- Job: holds the inner finger of a toy pincer beside the arm, opposite the outer one.
- 200,000 a year.
- Datum: the axis of a pin that stands up from the arm, at the arm's flat top.
- The pin's upper end suits a 4 mm hole in a piece 5 mm thick. It has ribs that grip and barbs that catch 5.2 mm up. It is the only joint to the arm.
- The finger hangs under the wrist, at the arm's own height. Its stud stands 13.8 mm from the pin, suits a 4 mm hole and reaches 5.3 mm above the datum plane.
- The arm's edge is 3.5 mm from the pin. The finger's body reaches about 6.5 mm back from its stud toward the arm.
- A child presses both joints together with up to 30 N.
- Spare 4 mm holes should let the piece serve in other builds.

The finger hangs at the height of the arm, so the wrist has to bridge from the arm's top to a point beside it. 13.8 mm less 3.5 and 6.5 leaves over 3 mm between finger and arm.

I make it a small L, 5 mm thick to suit the pin's barbs. From the pin it goes 9 mm sideways, then forward. The finger's hole is 10.4 mm along that second leg. Spare holes lie in the corner and at 17.5 mm. The far one gives a child another place for the finger. The corner is only 9 mm from the pin, and 9 less 3.5 and 6.5 is 1 mm too little for the finger to hang beside the arm, so that hole is for other builds.

ABS is moulded in the plain way for a flat link: cored from the back to a 1.4 mm floor, with rings round the holes and 1.2 mm walls. A 0.3 mm lead-in guides pin and stud.

One pin holds the wrist, so only the grip of its ribs stops it from turning. A hard knock on the finger swings it aside, and the child turns it back.

CAD program (build123d, mm):

```python
"""Wrist left."""

import functools
import math
from build123d import *

LINK = 5
LINK_R = 3.5
HOLE = 4
WALL, FLOOR, RING_R, WEB_R = 1.2, 1.4, 3.1, 2.3
DRAFT = 1
BLEND = 0.6
EDGE = 0.35
LEAD_IN = 0.3
PLAY = 0.2
SMALLEST_POCKET = 26  # mm3
WRIST_RISE = 9
WRIST_HOLES = (0, -10.4, -17.5)
WRIST_END = -21
WRIST_CORNER = 2.5


def lean(height, draft=DRAFT):
    return abs(height) * math.tan(math.radians(draft))


ORIGIN = (0, 0)


def outline(corners, z=0, inset=0):
    """The face inside an outline; plain corners are blended."""
    spots = [(Vector(c[0], c[1], z), c[2] if len(c) > 2 else 0) for c in corners]
    normals, arcs, edges = [], [], []
    for (a, ra), (b, rb) in zip(spots, spots[1:] + spots[:1]):
        along, sine = (b - a).normalized(), (ra - rb) / (b - a).length
        normals.append(along * sine + Vector(along.Y, -along.X) * math.sqrt(1 - sine**2))
    for (centre, r), before, after in zip(spots, normals[-1:] + normals, normals):
        turn = math.degrees(math.atan2(before.cross(after).Z, before.dot(after)))
        hand, r = math.copysign(1, r or turn), r - inset
        turn = hand * (hand * turn % 360)
        if r * hand < BLEND:
            centre, r = centre + (before + after) * ((r - hand * BLEND) / (1 + before.dot(after))), hand * BLEND
        arcs.append([centre + normal * r for normal in (before, before.rotate(Axis.Z, turn / 2), after)])
    for arc, following in zip(arcs, arcs[1:] + arcs[:1]):
        edges += [Edge.make_three_point_arc(*arc), Edge.make_line(arc[2], following[0])]
    return Face(Wire(edges))


def polygon(corners, z=0):
    return Face(Wire.make_polygon([(x, y, z) for x, y in corners]))


def slab(corners, z0, z1, inset=0, mode=Mode.ADD, draft=DRAFT, blended=False):
    """An outline extruded from z0 to z1, drafted so that it narrows toward z1."""
    solid = extrude(outline(corners, z0, inset), abs(z1 - z0), taper=draft, mode=Mode.PRIVATE).solid()
    if blended:
        solid = solid.fillet(EDGE, solid.faces().sort_by(Axis.Z)[-1].edges())
    if z1 < z0:
        solid = solid.mirror(Plane.XY.offset(z0))
    return solid if mode == Mode.PRIVATE else add(solid, mode=mode)


def spun(profile, at=ORIGIN):
    """A half section (r, z) revolved about an upright axis at a spot, or about a plane's normal."""
    plane = at if isinstance(at, Plane) else Plane((at[0], at[1], 0))
    return plane * Solid.revolve(Plane.XZ * polygon(profile), 360, Axis.Z)


def cone(r, z0, z1, draft=DRAFT):
    return [(0, z0), (r, z0), (r - lean(z1 - z0, draft), z1), (0, z1)]


def bosses(spots, r, z0, z1, mode=Mode.ADD, draft=DRAFT):
    add([spun(cone(r, z0, z1, draft), at) for at in spots], mode=mode)


def pin_holes(spots, z0, z1, d=HOLE, blind=False, draft=0):
    """Holes from z0 to z1, with a lead-in at each open end."""
    r, far, step = d / 2, d / 2 - lean(z1 - z0, draft), math.copysign(LEAD_IN, z1 - z0)
    end = [(far, z1), (0, z1)] if blind else [(far, z1 - step), (far + LEAD_IN, z1), (0, z1)]
    add([spun([(0, z0), (r + LEAD_IN, z0), (r, z0 + step), *end], at) for at in spots], mode=Mode.SUBTRACT)


def pocket(corners, z0, z1, rings=(), inset=0, ring=RING_R):
    """Cores a piece out from its face z0 to z1, leaving a ring round each hole and a web between rings that nearly touch."""
    over = math.copysign(PLAY, z1 - z0)
    close = [(a, b) for k, a in enumerate(rings) for b in rings[:k] if math.dist(a, b) < 2 * ring + WALL]
    with BuildPart() as room:
        slab(corners, z0 - over, z1, inset)
        for at in rings:
            bosses([at], ring + lean(z1 - z0), z1 + over, z0 - 2 * over, Mode.SUBTRACT)
        for a, b in close:
            slab([(*a, WEB_R), (*b, WEB_R)], z1 + over, z0 - 2 * over, mode=Mode.SUBTRACT)
    rooms = [solid for solid in room.solids() if solid.volume > SMALLEST_POCKET or not rings]
    if rooms:
        add(rooms, mode=Mode.SUBTRACT)


def flat_link(corners, holes):
    """The kit's usual link: cored from its back, with pin holes right through."""
    slab(corners, 0, LINK, blended=True)
    pocket(corners, 0, LINK - FLOOR, holes, WALL)
    pin_holes(holes, 0, LINK)


@functools.cache
def make_wrist_left():
    low, high = WRIST_RISE - LINK_R, WRIST_RISE + LINK_R
    shape = [(0, 0, LINK_R), (0, WRIST_RISE, LINK_R), (WRIST_END + WRIST_CORNER, high - WRIST_CORNER, WRIST_CORNER), (WRIST_END, low), (-LINK_R, low)]
    with BuildPart() as wrist:
        flat_link(shape, [ORIGIN, *((x, WRIST_RISE) for x in WRIST_HOLES)])
    return wrist.part


result = make_wrist_left()
```
